A toy animal's head comes as two shells that a child closes round a stud on the body. This is the left shell. Datum: the stud's centre on the body's front face, at the parting plane, in mm.

- Stud: neck 4.4 high, 8.4 wide and 1.5 long, then a flange 7.2 high, 12.2 wide and 1.4 thick.
- Right shell: five pins, 2.0 diameter and 2.8 long, at (ahead, up) 42.5, 4; 30.5, 17; 24.5, 8.5; 14.5, 21.8; 7.3, 2. Its edge has a rebate 0.8 deep that starts 0.6 inside the outline.
- Closing: under 60 N for the whole head. Opening: by fingernail.
- The head must not nod on the stud, and must bear a nose-first fall of the 160 g toy from 0.8 m.
- Character: muzzle, lips and ears, in one colour.
- 100,000 a year.

The stud decides the rear of the shell. A notch 4.6 mm high closes round its neck, and the 1.3 mm wall lies between body and flange. Two ribs, 4.4 mm above and below the centre, run close to the flange and carry a push on the nose into the chest.

ABS takes the rounded skull, the raised lips and the neck in one moulding. The ear is dished from outside, and a slide forms its inner face.

Five sockets receive the pins. Each is bored 2.15 mm, so a pin slips in easily. Over its last 1.2 mm three thin ribs grip it with 0.08 mm of interference. Ribs make the force less sensitive to size than a full press fit would. I estimate 8 N a pin, so 40 N in all, to be tested.

The inner part of the wall stands on by 0.7 mm and drops into the right shell's rebate, which lines up the outlines. A 5 mm notch under the chin admits a fingernail.

The part in CadQuery (millimetres):

```python
"""Left head, from the stud's centre at the parting plane: X runs toward the tail, so ahead is -X; Y is up and Z out to the left."""

import cadquery as cq
from math import acos, atan2, cos, degrees, dist, radians, sin, sqrt, tan

THIN_WALL = 1.3  # the shell's wall
RIB = 1.0  # at its free edge
DRAFT = 1.0
RIB_DRAFT = 0.6
LEAD = 0.3  # lead-in chamfers
CRUSH = 0.08
GRIP = 3.1  # depth of a socket's bore
PLAY = 0.12  # the least clearance between two mouldings that slide together
STUD_NECK_H = 4.4
STUD_NECK_HALF = 4.2
SKULL = [
    (-36, 0, -36.5, 2.4, 9), (-31.7, 1.7, -33.7, 3.7, 9), (-30.2, 5, -32.6, 6.2, 8), (-28, 9.6, -30.2, 11.2, 8),
    (-23.5, 13.8, -25, 16.2, 8), (-17.6, 16, -18.3, 18.7, 8), (-12, 16.7, -15.3, 19.4, 7), (-9.5, 18.3, -14.5, 20, 5),
    (-9.2, 22, -14.4, 21.2, 4.5), (-10.6, 25.4, -14.8, 22.2, 4.5), (-14, 26.9, -16.2, 22.5, 5), (-20.5, 27.1, -20.7, 22.4, 5),
    (-28.7, 26, -27.6, 21.3, 5), (-36, 23.8, -33.8, 19.3, 5), (-43.5, 20, -39.4, 16.5, 5), (-49.4, 15.5, -43.4, 13.6, 4.2),
    (-54.4, 11, -45.9, 10.8, 3.3), (-55.5, 7.8, -46.4, 8.8, 3), (-54.7, 4.6, -45.9, 6.2, 2.9), (-53.2, 1, -45, 3.4, 2.9),
    (-51.7, -2.1, -44.2, 1.6, 3.1), (-49, -2.9, -43, 1, 3.8), (-43.5, -1.7, -40.6, 1.4, 6)]
SKULL_HALF, SKULL_DRAFT, LIP_PROUD, LIP_EDGE = 13.1, 2, 0.7, 0.3
LIP = [(-58.2, 0.4, 1), (-39.9, 8.3, 4.1), (-52.9, 18.3, -12), (-59, 2.4, 1)]
EAR = [(-34.6, 21, 2), (-24.6, 23.5, 2), (-27.1, 29.4, 3.3), (-22.8, 19.8, 13.7)]
EAR_IN, EAR_OUT, EAR_RIM, EAR_EDGE = 4, 8.2, 1.5, 0.6
JAW, JAW_HALF, JAW_EDGE = (-28.2, 13.5, 11.1), 8.5, 3.5
NECK_AT, NECK_ANGLE, NECK_W, NECK_HALF, RUFF_W, RUFF_HALF = (-15.2, 8), -23, 7.3, 4.5, 11, 6.5
CHEST = [(-3.5, -6.9, 3.4), (-4, 9.4, 3.9), (0, 1.7, 12.5)]
CHEST_HALF, CHEST_EDGE = 10.5, 2.2
HEAD_PINS = [(-42.5, 4), (-30.5, 17), (-24.5, 8.5), (-14.5, 21.8), (-7.3, 2)]
STUD_RIB_Y = 4.4  # ribs over and under the stud's flange, to carry a push on the nose
CHEST_RIBS = [[(0, -STUD_RIB_Y), (-12, -STUD_RIB_Y)], [(0, STUD_RIB_Y), (-4.2, STUD_RIB_Y), HEAD_PINS[-1]]]
HEAD_TIES = [(HEAD_PINS[1], (-32.9, 24.3)), (HEAD_PINS[3], (-14.9, 26.3))]  # ribs from the two upper posts to the crown
DOWEL_D = 2
DOWEL_SOCKET = 4
DOWEL_BORE, CRUSH_RIBS, CRUSH_LAND, CRUSH_FROM = 2.15, 3, 0.05, 1.3
RIM_H = 0.7
RIM_IN = 0.7
NAIL_L = 5
NAIL_HALF = 0.5
HEAD_NAIL = (-40, -0.9, 13)


def polar(radius, angle, centre=(0, 0)):
    return centre[0] + radius * cos(radians(angle)), centre[1] + radius * sin(radians(angle))


def bearing(a, b):
    return degrees(atan2(b[1] - a[1], b[0] - a[0]))


def slope(angle):
    return tan(radians(angle))


def outline(circles, inset=0, z=0):
    """A belt laid round the circles, at height z."""
    circles = [(x, y, r - inset) for x, y, r in circles]
    if len(circles) == 1:
        x, y, r = circles[0]
        return cq.Wire.makeCircle(r, cq.Vector(x, y, z), cq.Vector(0, 0, 1))
    pairs = list(zip(circles, circles[1:] + circles[:1]))
    normals = [bearing(a, b) - degrees(acos((a[2] - b[2]) / dist(a[:2], b[:2]))) for a, b in pairs]
    edges = []
    for (a, b), before, after in zip(pairs, normals[-1:] + normals, normals):
        turn = (after - before) % 360 - (360 if a[2] < 0 else 0)
        start, middle, end = (cq.Vector(*polar(a[2], before + turn * t, a), z) for t in (0, 0.5, 1))
        edges.append(cq.Edge.makeThreePointArc(start, middle, end))
        edges.append(cq.Edge.makeLine(end, cq.Vector(*polar(b[2], after, b), z)))
    return cq.Wire.assembleEdges(edges)


def oblong(x0, x1, y0, y1, r=0.3):
    return [(x0 + r, y0 + r, r), (x1 - r, y0 + r, r), (x1 - r, y1 - r, r), (x0 + r, y1 - r, r)]


def pad(circles, base, tip, edge=0, inset=0, draft=DRAFT):
    """An outline drawn from base to tip with draft, its tip rounded by edge; with inset, the room inside such a wall."""
    way = 1 if tip > base else -1
    tip -= way * max(inset, 0)
    wires = [outline(circles, inset + abs(z - base) * slope(draft), z) for z in (base, tip)]
    solid = cq.Workplane(obj=cq.Solid.makeLoft(wires, True))
    if edge - inset > 0.1:
        solid = solid.faces(">Z" if way > 0 else "<Z").edges().fillet(edge - inset)
    return solid


def post(at, d, base, tip, draft=DRAFT):
    return pad([(*at, d / 2)], base, tip, draft=draft)


def rib(a, b, thickness, root, tip):
    """A rib from a to b, of that thickness at its free edge."""
    r = thickness / 2 + abs(tip - root) * slope(RIB_DRAFT)
    return pad([(*a, r), (*b, r)], root, tip, draft=RIB_DRAFT)


def bore(d, mouth, floor, draft=0):
    """A hole with a lead-in at its mouth; with draft, d is its size at the floor."""
    way = 1 if floor > mouth else -1
    r = d / 2 + abs(floor - mouth) * slope(draft)
    profile = [(0, mouth), (r + LEAD, mouth), (r, mouth + way * LEAD), (d / 2, floor), (0, floor)]
    return cq.Workplane("XZ").polyline(profile).close().revolve(360, (0, 0, 0), (0, 1, 0))


def arch(width, base, top, r):
    """A drafted section with its two upper corners rounded."""
    lean = (top - base) * slope(DRAFT)
    corners = [(-width / 2, base), (width / 2, base), (width / 2 - lean, top), (lean - width / 2, top), (-width / 2, base)]
    return cq.Sketch().polygon(corners).vertices(">Y").fillet(r).reset()


def barrel(at, angle, start, end, width, top, r, inset=0, edge=0):
    """A round-backed bar on z = 0, from start to end along a line through at; both ends have draft."""
    section = arch(width - 2 * inset, 0, top - inset, r - inset)
    solid = (
        cq.Workplane("YZ", origin=(start - 1, 0, 0))
        .placeSketch(section)
        .extrude(end - start + 2)
        .intersect(pad(oblong(start + inset, end - inset, -width, width), 0, top + 1))
    )
    if edge and not inset:
        solid = solid.faces("<X or >X").edges().filter(lambda e: e.Center().z > 0.1).fillet(edge)
    return solid.rotate((0, 0, 0), (0, 0, 1), angle).translate((*at, 0))


def stud_section(height, half, x0, x1):
    """Half of an oblong with round ends that stands across the parting from x0 to x1."""
    return barrel((0, 0), 0, min(x0, x1), max(x0, x1), height, half, height / 2 - 0.3)


def skull(inset=0):
    """Half the skull, lofted through nested outlines from the parting out to the flat cheek."""
    half = SKULL_HALF - inset
    knots = [0.0]
    for a, b in zip(SKULL, SKULL[1:]):
        knots.append(knots[-1] + sqrt(dist(a[:2], b[:2])))

    def section(points):
        """A curve from the jaw over the crown to the chin, closed by the straight jaw line."""
        jaw = (points[0] - points[-1]).normalized()
        ends = [jaw * ((points[a] - points[b]).Length / (knots[a] - knots[b])) for a, b in ((1, 0), (-1, -2))]
        return [cq.Edge.makeSpline(points, tangents=ends, parameters=knots, scale=False), cq.Edge.makeLine(points[-1], points[0])]

    profile = section([cq.Vector(x, y, 0) for x, y, *_ in SKULL])[0]
    inward = [cq.Vector(0, 0, 1).cross(profile.tangentAt(knot, mode="parameter")) for knot in knots]
    sections = []
    for angle in range(0, 85, 7):
        z = half * sin(radians(angle)) / sin(radians(84))
        points = []
        for (x, y, cheek_x, cheek_y, full), way in zip(SKULL, inward):
            drafted = cq.Vector(x, y, z) + way * (inset + z * slope(SKULL_DRAFT))
            points.append(drafted + (cq.Vector(cheek_x, cheek_y, z) - drafted) * (1 - sqrt(1 - sin(radians(angle)) ** full)))
        sections.append(cq.Wire.assembleEdges(section(points)))
    return cq.Workplane(obj=cq.Solid.makeLoft(sections))


def neck(inset=0):
    """Jaw joint, neck, ruff and chest; with inset, the room inside them."""
    return [pad([JAW], 0, JAW_HALF, JAW_EDGE, inset), pad(CHEST, 0, CHEST_HALF, CHEST_EDGE, inset),
            barrel(NECK_AT, NECK_ANGLE, -9, 4, NECK_W, NECK_HALF, 2.6, inset), barrel(NECK_AT, NECK_ANGLE, 0, 9, RUFF_W, RUFF_HALF, 4, inset, 0.7)]


def stud_notch(way):
    """The notch in the wall that closes round a stud's neck and rests on it; way is the side on which the piece lies."""
    return stud_section(STUD_NECK_H + 2 * PLAY, STUD_NECK_HALF + 1.5 * PLAY, -way, way * 2.2).translate((0, 0.02 - PLAY, 0))


def nail_notch(x, y, angle):
    """A notch in the rim, across the wall that runs through x, y at that angle."""
    notch = pad(oblong(-NAIL_L / 2, NAIL_L / 2, -1.5, THIN_WALL + 0.7), -RIM_H - 0.1, NAIL_HALF, draft=5)
    return notch.rotate((0, 0, 0), (0, 0, 1), angle).translate((x, y, 0))


def stud_ribs(paths, circles, half, edge):
    """Ribs that tie the wall round the stud to the side of the chest."""
    ribs = cq.Workplane()
    for path in paths:
        for a, b in zip(path, path[1:]):
            ribs = ribs.union(rib(a, b, RIB, half, PLAY))
    return ribs.intersect(pad(circles, 0, half, edge, THIN_WALL / 2))


def ear():
    slide = cq.Plane(origin=(0, EAR[1][1], EAR_IN), xDir=(1, 0, 0), normal=(0, -slope(2), 1))  # the slide's draft
    return (
        pad(EAR, EAR_IN - 0.3, EAR_OUT, EAR_EDGE)
        .intersect(cq.Workplane(slide).rect(200, 200).extrude(20))
        .cut(pad(EAR, EAR_OUT, EAR_IN, inset=EAR_RIM))
    )


def head_half():
    lip = (
        skull(-LIP_PROUD)
        .intersect(pad(LIP, -1, SKULL_HALF + 2))
        .edges()
        .filter(lambda e: e.Center().z > 1 and e.BoundingBox().xlen > 0.5)
        .fillet(LIP_EDGE)
    )
    half = skull()
    for solid in (lip, ear(), *neck()):
        half = half.union(solid)
    for solid in (*head_body(THIN_WALL), stud_notch(-1), nail_notch(*HEAD_NAIL)):
        half = half.cut(solid)
    half = half.union(stud_ribs(CHEST_RIBS, CHEST, CHEST_HALF, CHEST_EDGE))
    ties = cq.Workplane()
    for a, b in HEAD_TIES:
        ties = ties.union(rib(a, b, RIB - 0.1, SKULL_HALF, RIM_H + 0.3))
    return half.union(ties.intersect(skull(THIN_WALL / 2)))


def head_body(inset):
    return [skull(inset), *neck(inset)]


def rim_band(body, outer, inner, height):
    """The band of the wall between two insets of a body, up from the parting; its outside has the body's draft."""
    below = cq.Workplane(origin=(0, 0, height)).rect(200, 200).extrude(-10)
    band = cq.Workplane()
    for solid in body(outer):
        band = band.union(solid.intersect(below))
    for solid in body(inner):
        band = band.cut(cq.Solid.extrudeLinear(solid.faces("<Z").val(), cq.Vector(0, 0, 2 * height)))
    return band


def with_rim(shell, body, way, nail):
    """A half shell with the inner part of its wall standing on over the parting, except at the stud and the nail notch."""
    return (
        rim_band(body, RIM_IN, THIN_WALL, RIM_H)
        .mirror("XY")
        .cut(stud_notch(way).mirror("XY"))
        .cut(nail_notch(*nail))
        .union(shell)
    )


def dowel_socket(roof):
    """A drafted clearance bore with three crush ribs in its depth; a thinner core runs on behind them."""
    crest, flank = (DOWEL_D - CRUSH) / 2, DOWEL_D / 4
    crush_rib = (
        cq.Workplane(origin=(0, 0, CRUSH_FROM))
        .polyline([(crest, -CRUSH_LAND / 2), (crest + flank, -CRUSH_LAND / 2 - flank),
                   (crest + flank, CRUSH_LAND / 2 + flank), (crest, CRUSH_LAND / 2)])
        .close()
        .extrude(GRIP - CRUSH_FROM)
    )
    socket = bore(DOWEL_BORE, 0, GRIP, RIB_DRAFT)
    for i in range(CRUSH_RIBS):
        socket = socket.cut(crush_rib.rotate((0, 0, 0), (0, 0, 1), i * 360 / CRUSH_RIBS))
    return socket.union(post((0, 0), DOWEL_D - 0.2, GRIP, roof - 1))


HEAD_POSTS = [(at, half - 0.7) for at, half in zip(HEAD_PINS, (SKULL_HALF, SKULL_HALF, JAW_HALF, SKULL_HALF, CHEST_HALF))]

half = with_rim(head_half(), head_body, -1, HEAD_NAIL)
for at, roof in HEAD_POSTS:
    half = half.union(post(at, DOWEL_SOCKET + 2 * roof * slope(RIB_DRAFT), roof, 0, draft=RIB_DRAFT))
for at, roof in HEAD_POSTS:
    half = half.cut(dowel_socket(roof).translate((*at, 0)))

result = half
```
